Four of these carry and drive each toy robot, two on every axle, so 800,000 are needed a year. The datum is the step on the axle, where an end of 2 mm begins and runs 4.7 mm outward, knurled from 0.7 to 4.2 mm; a gear case turns its face to the wheel 0.3 mm inward of the step, and the foot's opening ends 5.5 mm outward. A rubber-like tyre, 24 mm outside, 19.9 mm in the bore and 3.5 mm wide, has to stay on while the toy spins on the spot on smooth indoor floors; the axle's torque reaches 0.04 N·m at stall, and a hand on the toy's head puts up to about 15 N on a wheel.

Spinning on the spot drags the tyre sideways, so the wheel needs a grip on it and a shoulder behind it. The rim is 20.6 mm across and stretches the tyre by 3.5 %. A flange outside, 22 mm across, stops it from walking off. The flange stays 1 mm clear of the floor, so only the tyre touches.

ABS is stiff enough for 15 N and grips a knurl well. The bore is 1.97 mm for the 2 mm end and runs through all 4.7 mm of the wheel's width, so the knurl grips over its whole 3.5 mm. At stall one wheel might have to pass the whole 0.04 N·m, which is 40 N at the shaft's surface; the knurl bites in and carries that, where a smooth press fit could slip.

A 1.4 mm web closes the outer side. Behind it lie only a 4.8 mm hub and a thin rim, so the walls cool evenly and the wheel comes out round. The rim's inner edge is tapered to let the tyre slide on. Turned round, the same wheel fits either end of the axle.

CAD program (build123d, mm):

```python
"""Wheel."""

from build123d import *

FRONT = OUTER = UP = 1
HUB = 4.4
WHEEL_RIM = 20.6
WHEEL_WIDE = 4.7
WHEEL_GRIP = 1.97
TYRE_SEAT = 3.8


def spun(profile, at=(0, 0), side=UP):
    """A profile of (radius, height) turned about the pull."""
    return Pos(*at) * Solid.revolve(Face(Wire.make_polygon([(r, 0, side * h) for r, h in profile])), 360, Axis.Z)


def shaft_hole(d, low, high, lead=0.2):
    """A bore with a lead-in at each end."""
    r = d / 2
    return spun([(0, low), (r + lead, low), (r, low + lead), (r, high - lead), (r + lead, high), (0, high)])


r, hub, web = WHEEL_RIM / 2, HUB / 2 + 0.2, WHEEL_WIDE - 1.4
with BuildPart() as wheel:
    add(spun([(0, 0), (hub, 0), (hub + 0.05, web), (r - 1.3, web), (r - 1.25, 0.2), (r - 0.3, 0.2), (r - 0.05, 0.5), (r, TYRE_SEAT), (r + 0.7, TYRE_SEAT), (r + 0.7, WHEEL_WIDE), (0, WHEEL_WIDE)]))
    add(shaft_hole(WHEEL_GRIP, 0, WHEEL_WIDE), mode=Mode.SUBTRACT)

result = wheel.part
```
